- Sits between a robot's last joint and its tool head, which arrives finished, with electronics inside. z = 0 is the joint's seam; the tool lies towards −z.
- Joint: Ø82 housing; output spigot Ø74.96, 4 long, with a 73 × 1 O-ring round its end that seals on the wall of its recess; six M3 × 14 screws on Ø68 from −1.5°, reaching z −11; Ø3 dowel standing out 4 on Ø54 at 90°; screw heads up to Ø30 reach z −5.5.
- Tool head: face at z −14, Ø54 room inside; six M3 threads on Ø61 from 15°; Ø3 dowel standing out 4 on Ø61 at 165°. Two plugs on the joint's leads go through this ring onto the board inside; plugged in, they lie within Ø19 and reach z −10.6. The board's screw heads, up to Ø50.5, reach z −17.9.
- A light ring round the head, Ø72 to Ø82, has its flat back at z −14.1; water must not pass it. The light's two leads come inward at 270°, just below z −14.
- 34 Nm about the axis, and as much in tilt.
- Hose water; visible. 300 a year.

Two sets of screws meet in this ring, and none may show. I turn it from 6061, with a 10 mm web between a recess for the joint's spigot and the tool head's face.

The joint's screws find six threads right through the web. The head's screws come from the recess, with their heads sunk 3.2 mm, so the spigot covers them. Six M3 on Ø61 press with 15 kN and hold 15 000 × 0.15 × 0.0305 = 69 Nm, twice the peak.

A Ø53.96 pilot, 3 mm long, centres the head. A 3 mm notch in it lets the light's leads in. The bore is Ø48, wide enough for plugs.

In the front face a groove, 1.1 mm deep, holds a 75 × 1.5 O-ring. With the 0.1 mm gap to the light ring that makes 1.2 mm, a fifth of squeeze.

CAD program (build123d, mm):

```python
"""Flange base."""

import math
from collections import namedtuple
from types import SimpleNamespace
from build123d import *

SLIP = 0.04  # off the shaft of a plain pilot
PINCH = 0.3
EDGE = 0.4  # broken edge and lead-in
TAP_DRILL = {2: 1.6, 2.5: 2.05, 3: 2.5, 4: 3.3, 5: 4.2, 6: 5}
CLEARANCE = {2: 2.4, 2.5: 2.9, 3: 3.4, 4: 4.5, 5: 5.5, 6: 6.6}
COUNTERBORE = {3: 6}
CORD = 1.5
GLAND = 1.2
FACE_GLAND_W = 2  # of a groove in a flat face
DOWEL_D, DOWEL_L, DOWEL_HOLE, DOWEL_ANGLE = 3, 8, 4.5, 90
EASY = DOWEL_D + 0.02
Screws = namedtuple("Screws", "m length pcd count first")  # a circle of screws; first: the angle of the first
Holes = namedtuple("Holes", "name places z up d depth kind extra mouth", defaults=("drill", None, 0))  # up: the way their mouths look; mouth: its chamfer
NECK_STEP = 0.5
RECESS = 4
SEAL_H = 2
CUP_Z = 19.5
COVER_PILOT = 4
COVER_T = 7
SPLINE_GRIP = 11.3
CLIP_LAND = 1.1
CLIP_GROOVE = 0.7
CAM_PILOT = 3
SEAL_COLLAR = 7
FRONT_W = 7
COLLAR = 1.7
REAR_LIP = 1
WASHER_GAP = 0.5
WINDING_GAP = 1
BRAKE_RECESS = 1
BRAKE_T = 13
ENCODER_GAP, MOTOR_RING_T, HEAD_T, OUTPUT_RING_T, FOOT_OF_HEAD = 0.5, 2.5, 4, 2, 4.8
RIM_LAND = 1.2
PILLARS = Screws(2.5, 26, 55, 3, 60)


class Size(SimpleNamespace):
    """One joint size, with the heights of its stack worked out from the output to the cap."""

    def __init__(s, **sizes):
        super().__init__(**sizes)
        s.rim_z, s.gasket = s.length - s.cap_h, s.d - 2 * RIM_LAND
        s.neck_d, s.seal = s.d - NECK_STEP, s.spigot + 2 * SEAL_H
        s.neck = Pos(s.neck_len, 0, s.neck_z) * Rot(0, 90, 0)
        s.access = s.flange_screws._replace(first=s.access_angle)
        s.clamp_z = CUP_Z + s.boss_t
        s.cover_z = s.ring_z + s.ring_w
        s.can_z = s.cover_z + COVER_T
        s.ring_seat = s.ring_z + SPLINE_GRIP
        s.recess_z = s.cover_z + COVER_PILOT + PINCH
        s.front_z = s.recess_z + CLIP_LAND + CLIP_GROOVE
        s.shaft_z = s.front_z - CAM_PILOT
        s.cam_z = s.ring_z - 0.5
        s.track_z = s.cam_z - SEAL_COLLAR
        s.rotor_z = s.front_z + FRONT_W + COLLAR
        s.winding_z = s.rotor_z + s.stack + s.end_turn
        s.floor_z = s.winding_z + WINDING_GAP
        s.brake_z = s.floor_z + s.floor
        s.rear_z = s.brake_z - REAR_LIP - WASHER_GAP - s.rear[2]
        s.can_top = s.brake_z + BRAKE_RECESS
        s.encoder_z = s.brake_z + BRAKE_T + ENCODER_GAP
        s.shaft_top = s.encoder_z + MOTOR_RING_T
        s.head_z, s.head = s.shaft_top + ENCODER_GAP, s.brake_screws.pcd + FOOT_OF_HEAD
        s.tube_top = s.head_z + HEAD_T + ENCODER_GAP + OUTPUT_RING_T
        s.board_z = s.can_top + PILLARS.length


SMALL = Size(
    name="Small", d=82, length=120, cap_h=15, cap_flat=72, cap_bevel=2.5, neck_z=56, neck_len=54, cap_screws=Screws(3, 16, 74, 4, 45),
    spigot=75, neck_hole=44, flange_screws=Screws(3, 14, 68, 6, -1.5), link_screws=Screws(4, 20, 54, 8, 22.5), access_d=7.4, access_angle=30,
    mouth=76.5, gear_seat=64, rim=67, mouth_screws=Screws(3, 16, 70, 6, 0), bearing_screws=Screws(2.5, 8, 70, 3, 45), mouth_dowel=75,
    main=(30, 55), hub_screws=Screws(4, 20, 23, 4, 0), hub_pins=Screws(DOWEL_D, DOWEL_L, 24, 2, 45),
    gear=14, ratio=100, boss=23, boss_bore=11, boss_t=2.4, clamp=24.5, cup=35.6, ring=50, ring_pilot=38, ring_z=37, ring_w=6,  # cup set size 14
    cup_screws=Screws(3, 12, 17, 8, 22.5), ring_screws=Screws(3, 20, 44, 6, 0), cam_screws=Screws(2, 16, 16, 4, 45),
    stator=50, stator_bore=31, stack=13, end_turn=3.5, winding_bore=37, rotor_seat=19.5, lead_r=23,
    shaft_bore=12, front=(20, 32, 7), rear=(17, 26, 5), square=15, journal=14,
    tube=11, tube_bore=9, tube_seal=22, tail=(10, 15, HEAD_T), bunch=2.3, grip=3, pairs=1,
    can=60, floor=5.5, can_screws=Screws(3, 35, 55, 4, 45), brake=38, brake_screws=Screws(2.5, 25, 32, 3, 60),
    rated=14, peak=34, speed=180)  # the gear's limits; the motor gives 0.38 x 100 x 0.65 = 25
LIGHT_Z = -14
TOOL_SPIGOT = 68
TOOL_ROOM = 54
TOOL_PILOT = 3
TOOL_PILOT_BORE = 48
TOOL_WELL = 40
LIGHT_O_RING, LIGHT_GAP = 75, 0.1  # seals the back of the light ring, whose front is bonded
FLANGE_SCREWS = Screws(3, 14, 61, 6, 15)
TOOL_DOWEL = Screws(DOWEL_D, DOWEL_L, FLANGE_SCREWS.pcd, 1, 165)
STRIP_ANGLE = 270
STRIP_NOTCH = 3


def outline(corners):
    """The (radius, z) points of a turned section from its corners (diameter, z, chamfer)."""
    points, out = [Vector(c[0] / 2, c[1]) for c in corners], []
    for k, corner in enumerate(corners):
        here, sides = points[k], (points[k - 1], points[(k + 1) % len(points)])
        out += [here + (side - here).normalized() * corner[2] for side in sides] if corner[2:] else [here]
    return [(p.X, p.Y) for p in out]


def section(corners, plane=Plane.XZ):
    with BuildSketch(plane) as sketch:
        Polygon(*outline(corners), align=None)
    return sketch.sketch


def ring(bore, outside, z0, z1, edge=None):
    """The corners of a plain ring."""
    return [(d, z, edge) if edge else (d, z) for d, z in ((bore, z0), (outside, z0), (outside, z1), (bore, z1))]


def polar(radius, angle):
    return radius * math.cos(math.radians(angle)), radius * math.sin(math.radians(angle))


def places(circle):
    return [polar(circle.pcd / 2, circle.first + 360 * k / circle.count) for k in range(circle.count)]


def tapped_through(name, circle, z, up, thickness):
    return Holes(name, places(circle), z, up, circle.m, thickness, "tap")


def cleared(name, circle, z, up, depth, sunk=None):
    """Clearance holes, counterbored if sunk."""
    return Holes(name, places(circle), z, up, CLEARANCE[circle.m], depth, "drill", sunk and (COUNTERBORE[circle.m], sunk))


def reamed(name, spots, z, up, d, depth=DOWEL_HOLE):
    return Holes(name, spots, z, up, d, depth, "ream", (round(d) - 0.2, depth + 0.6))


def dowel_hole(s, up, d):
    return reamed("dowel", [polar(s.link_screws.pcd / 2, DOWEL_ANGLE)], -RECESS, up, d)


def drill(groups, face=Location()):
    """Cuts groups of holes into the piece that is being built."""
    for h in groups:
        steps = [(h.d, h.depth)]
        if h.extra:
            steps.append((TAP_DRILL[h.d], h.extra) if h.kind == "tap" else h.extra)
        with Locations(*[face * Pos(x, y, h.z) * Rot(90 - 90 * h.up, 0, 0) for x, y in h.places]):
            for d, depth in steps:
                Cylinder(d / 2, depth, align=(Align.CENTER, Align.CENTER, Align.MAX), mode=Mode.SUBTRACT)
            if h.mouth:
                Cone(0, h.d / 2 + h.mouth, h.d / 2 + h.mouth, align=(Align.CENTER, Align.CENTER, Align.MAX), mode=Mode.SUBTRACT)


def recess_corners(s, bore=None):
    """From the mouth of the recess to its cable hole."""
    return [(s.spigot, 0, EDGE), (s.spigot, -RECESS), (bore or s.neck_hole, -RECESS, EDGE)]


def cut_strip_notch():
    """The way for the light's leads, through the pilot."""
    with BuildSketch(Plane.XY.offset(LIGHT_Z)) as notch:
        with PolarLocations(TOOL_SPIGOT / 2, 1, STRIP_ANGLE):
            Rectangle(TOOL_SPIGOT - TOOL_WELL, STRIP_NOTCH)
    extrude(notch.sketch, amount=-TOOL_PILOT, mode=Mode.SUBTRACT)


def flange_base_section():
    pilot, end = TOOL_ROOM - SLIP, LIGHT_Z - TOOL_PILOT
    return [(pilot, LIGHT_Z), (SMALL.d, LIGHT_Z, 0.2), (SMALL.d, 0, EDGE), *recess_corners(SMALL, TOOL_PILOT_BORE), (TOOL_PILOT_BORE, end, EDGE), (pilot, end, EDGE)]


def flange_base_holes():
    web = -RECESS - LIGHT_Z
    return [tapped_through("screws of the flange", SMALL.flange_screws, -RECESS, 1, web), cleared("tool flange screws", FLANGE_SCREWS, -RECESS, 1, web, FLANGE_SCREWS.m + 0.2),
            dowel_hole(SMALL, 1, EASY), reamed("tool dowel", places(TOOL_DOWEL), LIGHT_Z, -1, EASY)]


middle = LIGHT_O_RING + CORD
with BuildPart() as base:
    revolve(section(flange_base_section()), Axis.Z)
    revolve(section(ring(middle - FACE_GLAND_W, middle + FACE_GLAND_W, LIGHT_Z, LIGHT_Z + GLAND - LIGHT_GAP)), Axis.Z, mode=Mode.SUBTRACT)
    cut_strip_notch()
    drill(flange_base_holes())

result = base.part
```
